Please design a clamp for a rubber-covered welding cable, 16 mm in diameter, on the outside of a robot arm. Each robot has four, so we need 1,200 a year.

The cable lies on a flat steel face. Midway along the clamp's place, that face has an M4 thread 17 mm to either side of the cable's centre line. The cable weighs about 0.9 kg a metre. One clamp may have to hold half a metre of it while the arm swings at up to 2 g, without letting it creep lengthwise. Allow also for a pull of 100 N away from the face. The rubber may be pressed up to 1.5 mm flatter, but must not be cut. Spatter and grinding dust reach this place, and the cable is changed now and then with a hex key.

Half a metre of cable at 2 g pulls with only 0.45 × 2 × 9.81 = 9 N. The 100 N away from the face bend each foot with 50 N × 8 mm over 20 × 1.5² / 6 = 7.5 mm³, or 53 MPa, so the clamp can be light. I make it a hat-shaped strap of 1.5 mm stainless 304, laser-cut and bent four times. Bare 304 has no coating for the cable to rub through.

Inside it is 16.5 mm wide and 15 high. Its feet reach the steel face when the cable is 1 mm flatter, so the grip is set by the shape and not by how hard the fitter turns the screws. Creep is to be tested with the actual cable.

The strap is 20 mm wide, to spread the pressure, and its crown is bent to 4.5 mm inside. Tumbling takes the burr off the edges. The holes are 4.5 mm, and the screw heads sit 2 mm clear of the foot bends.

The part in CadQuery (millimetres):

```python
"""Narrow clamp."""

import cadquery as cq

CLEAR = {3: 3.4, 4: 4.5, 5: 5.5, 6: 6.6, 8: 9, 10: 11, 12: 13.5}

WELD_D = 16
SQUEEZE = 1  # every strap presses its cable so much flatter
NARROW_SPAN = 34
CLAMP_W = 20
CLAMP_T = 1.5


def hat_strap(span, inside, height, thickness, width, crown, hole):
    """A strap with two feet on z = 0, their outer corners rounded."""
    end, half = span / 2 + width * 0.4, inside / 2
    outer = half + thickness
    return (
        cq.Workplane("XZ")
        # underside
        .moveTo(-end, 0)
        .lineTo(-half - 2 * thickness, 0)
        .tangentArcPoint((-half, 2 * thickness), relative=False)
        .lineTo(-half, height - crown)
        .tangentArcPoint((-half + crown, height), relative=False)
        .lineTo(half - crown, height)
        .tangentArcPoint((half, height - crown), relative=False)
        .lineTo(half, 2 * thickness)
        .tangentArcPoint((half + 2 * thickness, 0), relative=False)
        .lineTo(end, 0)
        # top side
        .lineTo(end, thickness)
        .lineTo(outer + thickness, thickness)
        .tangentArcPoint((outer, 2 * thickness), relative=False)
        .lineTo(outer, height - crown)
        .tangentArcPoint((half - crown, height + thickness), relative=False)
        .lineTo(-half + crown, height + thickness)
        .tangentArcPoint((-outer, height - crown), relative=False)
        .lineTo(-outer, 2 * thickness)
        .tangentArcPoint((-outer - thickness, thickness), relative=False)
        .lineTo(-end, thickness)
        .close()
        .extrude(width / 2, both=True)
        .faces("<X or >X")
        .edges("|Z")
        .fillet(width * 0.3)
        .faces("<Z")
        .workplane(origin=(0, 0, 0))
        .pushPoints([(-span / 2, 0), (span / 2, 0)])
        .hole(hole, thickness)
    )


NARROW_CLAMP = (NARROW_SPAN, WELD_D + 0.5, WELD_D - SQUEEZE, CLAMP_T, CLAMP_W, 4.5, CLEAR[4])

result = hat_strap(*NARROW_CLAMP)
```
